An underwater vehicle has two upright plastic plates at its stern. They need a tie between them, which also carries a locating beacon.

- The plates' inner faces are 260 mm apart. Each is 25 mm thick and has two 9 mm holes, one 110 mm above the other. Heights below count from the lower hole.
- The beacon stands upright, 50 mm to port of the middle. Its clamp is 84 mm wide and 30 mm high, and lies flat against the tie at height 90 mm. Its two M6 screws are 66 mm apart and reach 18 mm past the clamp.
- The beacon weighs 0.95 kg; allow for twice that at launch.
- Seawater, always wet.
- 12 a year.

The loads are small (0.95 × 9.81 × 2 = 19 N), so screw threads and spacing decide the shape. I rout it from 25 mm PP plate, which doesn't corrode and is lighter than water.

It is 260 mm wide, to fill the gap, and 160 mm high. That leaves 25 mm of plate beyond the screws at top and bottom. Each side edge has two M8 threads, 28 mm deep, in line with the holes of the upright plates. In a 25 mm edge an M8 thread leaves 8.5 mm on each side, so no brackets are needed.

Two M6 threads for the beacon's clamp go right through, which gives its screws their full 18 mm. To starboard there is a 70 x 100 mm window with 25 mm corners. The outer corners have 8 mm radii.

CAD program (CadQuery, mm):

```python
"""Stern plate. x points to port from the middle; y is the height above the vehicle's skids, where the lower hole lies at 815."""

import math
import cadquery as cq

SIDES = (-1, 1)  # starboard, port
PITCH = {3: 0.5, 4: 0.7, 5: 0.8, 6: 1.0, 8: 1.25, 10: 1.5, 12: 1.75, 12.7: 1.27, 25: 1.5}
CORE = {3: 2.5, 4: 3.3, 5: 4.2, 6: 5.0, 8: 6.8, 10: 8.5, 12: 10.2, 12.7: 11.5, 25: 23.5}
PLATE = 25
WINDOW_R = 25
EDGE_THREAD = 28  # M8 in the edge of a plate
CHANNEL = 130
STERN_PLATE_Z = (790, 950)
STERN_PLATE_SCREWS = (815, 925)
CLAMP_SCREW = 33
BEACON_Y = 50
BEACON_Z = 905
BLOCK_R = 8


def tap(body, plane, points, d, depth):
    """Blind tapped holes, drilled three pitches deeper."""
    drilled = depth + math.ceil(3 * PITCH[d])
    return (
        body.copyWorkplane(cq.Workplane(plane))
        .pushPoints(points)
        .cboreHole(CORE[d], d, depth, drilled)
    )


middle, high = sum(STERN_PLATE_Z) / 2, STERN_PLATE_Z[1] - STERN_PLATE_Z[0]

window = (
    cq.Workplane("XY", origin=(-BEACON_Y, middle, 0))
    .rect(70, high - 60)
    .extrude(PLATE)
    .edges("|Z")
    .fillet(WINDOW_R)
)
p = (
    cq.Workplane("XY", origin=(0, middle, 0))
    .rect(2 * CHANNEL, high)
    .extrude(PLATE)
    .edges("|Z")
    .fillet(BLOCK_R)
    .cut(window)
)
p = (
    p.copyWorkplane(cq.Workplane("XY", origin=(0, 0, PLATE)))
    .pushPoints([(BEACON_Y + s * CLAMP_SCREW, BEACON_Z) for s in SIDES])
    .hole(6)
)
for s in SIDES:
    edge = cq.Plane(origin=(s * CHANNEL, 0, PLATE / 2), xDir=(0, 1, 0), normal=(s, 0, 0))
    p = tap(p, edge, [(z, 0) for z in STERN_PLATE_SCREWS], 8, EDGE_THREAD)

result = p
```
